- A drone's rotor boom hangs from the wing on screws, each through a spool-shaped metal pillar. Two of these parts, one ahead of and one behind each pillar, pass its load into the boom.
- Datum: the boom's axis; x across, z up.
- Pillar: upright at x 0, waist 13 mm, flanges 19 mm across. Flange faces at z 18.7 and −18.5.
- Boom inside: flat roof at z 20.8, floor at −22, half width 26 mm; thin ASA, with a 0.5 mm strip inside each side seam.
- Four 3 mm carbon rods run along it at (±22.0, 14.8) and (±18.2, −15.3).
- Leads pass at x ±12, z −7 to 4.
- Load: 235 N up or down per pillar, shared by two.
- 1,600 a year; low mass.

The pillar pushes in the plane of the part, and the rods and shells wait at its edge. A flat plate standing across the boom connects them directly. I laser-cut it from 3 mm plywood, bonded all round and varnished elsewhere.

It must fit between the flanges, so a notch 14 mm wide is cut in the top and bottom edges. That leaves 37.1 mm of height there, with 0.05 mm at each flange for glue. Each flange bears on about 27 mm² of the plate's edge: 118 N / 27 mm² = 4.4 MPa.

Two windows of 11.5 × 21 mm let the leads by. Between them stands a column 14 mm wide, exactly under the flanges.

Each rod lies at the end of a slot 3.25 mm wide that opens to the top or bottom edge. The former therefore slips over the rods and is glued to them.

The model, in build123d:

```python
"""Pillar former, lying flat: the model's y is the brief's z (up), and its thickness runs along the model's z, the boom's axis."""

import math
from functools import cache
from build123d import *

GLUE = 0.1
SEAM = 0.085  # half the bond line between two half shells
PLY = 3
LAP = (12, 0.5)  # a strip inside each long seam, half on either shell
DRAFT = 0.03  # slope of a shell's sides at the parting
POD_CAGE = (
    (3, 14, 14, 14, 2, 2), (6, 21, 20, 20, 2, 2), (17, 35, 31, 30, 2, 2), (52, 56, 48, 46, 2.1, 2.1),
    (125, 77, 73, 69, 2.2, 2.3), (220, 88, 91, 85, 2.3, 2.6), (320, 89, 101, 92, 2.6, 2.9), (430, 90, 104, 95, 3.2, 3),
    (540, 90, 99, 98, 3.5, 3), (640, 90, 87, 100, 3.4, 3), (725, 88, 72, 93, 3.1, 2.8), (790, 70, 58, 68, 2.7, 2.5),
    (860, 49, 44, 46, 2.3, 2.2), (920, 30, 29, 29, 2, 2))
NOSE_Z, POD_RISE = 220, 2  # the parting rises aft by this angle
POD = Pos(0, 0, NOSE_Z) * Rot(POD_RISE, 0, 0)
WING_Y, WING_Z = 718, 286  # trailing edge
HARDPOINT_Y = (-232, -92)
BOOM_CAGE = (
    (108, 2, 2, 2, 2, 2), (108.5, 11, 11, 9, 2.2, 2), (115, 24, 23, 17, 2.6, 2.2), (136, 35, 27, 22, 3, 2.4),
    (185, 35, 27, 23, 3, 2.4), (235, 28, 26, 23, 3, 2.4), *((y, 27, 26, 23, 3, 2.4) for y in (290, 360, 450, 560, 670, 760, 830)),
    (880, 32, 27, 23, 3, 2.4), (925, 35, 27, 23, 3, 2.4), (965, 27, 25, 20, 2.7, 2.3),
    *((y, 13.8, 13.8, 13.8, 2, 2) for y in (1000, 1016, 1026, 1034)))
BOOM_Z = 263
BOOM_TOP = 21.8
BOOM_WALL = 1
BOOM_CEILING = BOOM_TOP - BOOM_WALL
LAP_RUN = {POD_CAGE: (40, 885), BOOM_CAGE: (128, 962)}  # of the seam strips
FORMER_Y = (445, 700)
LONGERON_D, LONGERON_FROM, LONGERON_LENGTH = 3, 140, 800
PILLAR_D = 13
PILLAR_FLANGE_D = 19
PILLAR_FLANGE, PILLAR_FOOT, PILLAR_WINDOW = 2, 41.5, ((12.75, 1.5), 11.5, 21, 4)  # the lower flange starts so far down
PILLAR_TOP = WING_Z - SEAM + GLUE - BOOM_Z


def tan(degrees):
    return math.tan(math.radians(degrees))


def cos(degrees):
    return math.cos(math.radians(degrees))


def cage_row(cage, t):
    """The section at t (0 to 1) of the cubic B-spline that a cage of control sections spans."""
    spans = len(cage) - 3
    knots = [0] * 3 + [k / spans for k in range(spans + 1)] + [1] * 3
    first = min(int(t * spans), spans - 1)
    rows = [list(row) for row in cage[first:first + 4]]
    for level in (1, 2, 3):
        for j in range(3, level - 1, -1):
            share = (t - knots[first + j]) / (knots[first + j + 4 - level] - knots[first + j])
            rows[j] = [a + (b - a) * share for a, b in zip(rows[j - 1], rows[j])]
    return rows[3]


def solve(rising, value):
    """Where between 0 and 1 a rising function has this value."""
    low, high = 0, 1
    for _ in range(36):
        t = (low + high) / 2
        low, high = (t, high) if rising(t) < value else (low, t)
    return t


def cage_at(cage, station):
    return solve(lambda t: cage_row(cage, t)[0], station)


def hull_ring(cage, t, side, inset, slide=False):
    """Points round the upper (1) or lower (-1) half of a section, inset square to the surface; slide lets it move along y into a closed nose."""
    def ring(at):
        y, half, up, down, n_up, n_down = cage_row(cage, at)
        high, n = (up, n_up) if side > 0 else (down, n_down)
        for k in range(17):
            c, s = math.cos(k * math.pi / 16), abs(math.sin(k * math.pi / 16))
            r = (abs(c) ** n + s ** n) ** (-1 / n)
            yield Vector((half - DRAFT * high * r * s) * r * c, y, high * r * s), Vector(math.copysign(abs(c) ** (n - 1), c) / half, 0, s ** (n - 1) / high).normalized()

    here = list(ring(t))
    slopes = [(b - a).dot(normal) / (b.Y - a.Y) for (a, normal), (b, _) in zip(here, ring(t + 1e-5))]
    mean = sum(slopes) / len(slopes)
    shift = slide * inset * mean / math.hypot(1, mean)
    points = [p + normal * (shift * s - inset * math.hypot(1, s)) for (p, normal), s in zip(here, slopes)]
    return [Vector(p.X, p.Y + shift, side * (p.Z + SEAM * (cage is POD_CAGE))) for p in points]


def arch(points, across):
    """The curve through half a section, which leaves and meets the parting with its draft."""
    step, lean = (points[1] - points[0]).length, Vector(-math.copysign(DRAFT, points[0].X), 0, 0)
    return Edge.make_spline(points, [(lean + Vector(across) * way) * step for way in (1, -1)], parameters=list(range(len(points))), scale=False)


def upright_ring(cage, y, side, inset):
    """Half a section in the upright plane at y; the pod's own sections lean with its parting."""
    ring_at = lambda at: hull_ring(cage, cage_at(cage, at), side, inset)
    if cage is not POD_CAGE:
        return ring_at(y)
    return [(POD * Pos(ring_at(y / cos(POD_RISE) + p.Z * tan(POD_RISE))[k])).position for k, p in enumerate(ring_at(y))]


def bulkhead(cage, y, wall, thick=PLY):
    """The face (x, z) that fits inside a hull from y on, less the bond line, and passes between its seam strips."""
    rings = {side: [upright_ring(cage, at, side, wall + GLUE) for at in (y, y + thick)] for side in (1, -1)}
    corners = [ring[0] for pair in rings.values() for ring in pair]
    half, middle = min(p.X for p in corners), sum(p.Z for p in corners) / 4
    inner = lambda pair: min(pair, key=lambda p: math.hypot(p.X, p.Z - middle))
    face = Face(Wire([arch([Vector(half, middle), *(Vector(p.X, p.Z) for p in map(inner, list(zip(*pair))[1:-1])), Vector(-half, middle)], (0, side, 0))
                      for side, pair in rings.items()]))
    if not LAP_RUN[cage][0] < y < LAP_RUN[cage][1]:
        return face
    between = min(p.X for at in (y, y + thick) for p in lap_edge(cage, at, wall + LAP[1] + 2.5 * GLUE))
    return face & Face.make_rect(2 * between, 1000)


def lap_edge(cage, y, inset):
    """Three points across the left seam of a hull."""
    lower, upper = (arch(hull_ring(cage, cage_at(cage, y), side, inset), (0, 0, side)) for side in (-1, 1))
    reach = lambda edge: edge.position_at(LAP[0] / 2, position_mode=PositionMode.LENGTH)
    return reach(lower), (lower @ 0 + upper @ 0) / 2, reach(upper)


def plate(sketch, thick):
    """A flat piece, about its middle plane."""
    with BuildPart() as piece:
        extrude(sketch, amount=thick / 2, both=True, dir=(0, 0, 1))
    return piece.part


def windows(*outlines):
    """A sketch of rounded windows."""
    with BuildSketch() as sketch:
        for middle, width, length, radius in outlines:
            with Locations(middle):
                if width == length == 2 * radius:
                    Circle(radius)
                elif radius:
                    RectangleRounded(width, length, radius)
                else:
                    Rectangle(width, length)
    return sketch.sketch


def longerons(side):
    """(x, z) of the two rods that are bonded along the upper (1) or lower (-1) shell."""
    at = hull_ring(BOOM_CAGE, cage_at(BOOM_CAGE, FORMER_Y[0]), side, BOOM_WALL + GLUE + LONGERON_D / 2)[3 if side > 0 else 4]
    return [(way * at.X, at.Z) for way in (1, -1)]


LONGERON_SEAT = (LONGERON_D + GLUE) / 2


def former_face(y, thick, top, *openings, notch=30):
    """Across a boom; the longerons lie in its corners."""
    with BuildSketch() as sketch:
        add(bulkhead(BOOM_CAGE, y, BOOM_WALL, thick))
        with Locations((0, top)):
            Rectangle(100, 20, align=(Align.CENTER, Align.MIN), mode=Mode.SUBTRACT)
        add(windows(*openings), mode=Mode.SUBTRACT)
        if y < LONGERON_FROM + LONGERON_LENGTH:
            add(windows(*[((x + math.copysign(notch / 2 - LONGERON_SEAT, x), z + math.copysign(15 - LONGERON_SEAT, z)), notch, 30, LONGERON_SEAT)
                          for x, z in longerons(1) + longerons(-1)]), mode=Mode.SUBTRACT)
    return sketch.sketch


PILLAR_SHOULDER = BOOM_CEILING - GLUE - PILLAR_TOP
PILLAR_WAIST = (PILLAR_SHOULDER - PILLAR_FLANGE, -PILLAR_FOOT)
PILLAR_FORMER_Y = [WING_Y + y + way * (PILLAR_D / 2 + GLUE + PLY / 2) - PLY / 2 for y in HARDPOINT_Y for way in (-1, 1)]


@cache
def make_pillar_former():
    (x, z), *size = PILLAR_WINDOW
    chord = math.ceil(math.sqrt(PILLAR_FLANGE_D ** 2 - PILLAR_D ** 2))
    seats = [((0, PILLAR_TOP + at + way * (5 - GLUE / 2)), chord, 10, 0) for at, way in zip(PILLAR_WAIST, (1, -1))]
    lead_ways = [((way * x, z), *size) for way in (1, -1)]
    return plate(former_face(PILLAR_FORMER_Y[1], PLY, BOOM_CEILING - GLUE, *lead_ways, *seats, notch=LONGERON_D + 2.5 * GLUE), PLY)


result = make_pillar_former()
```
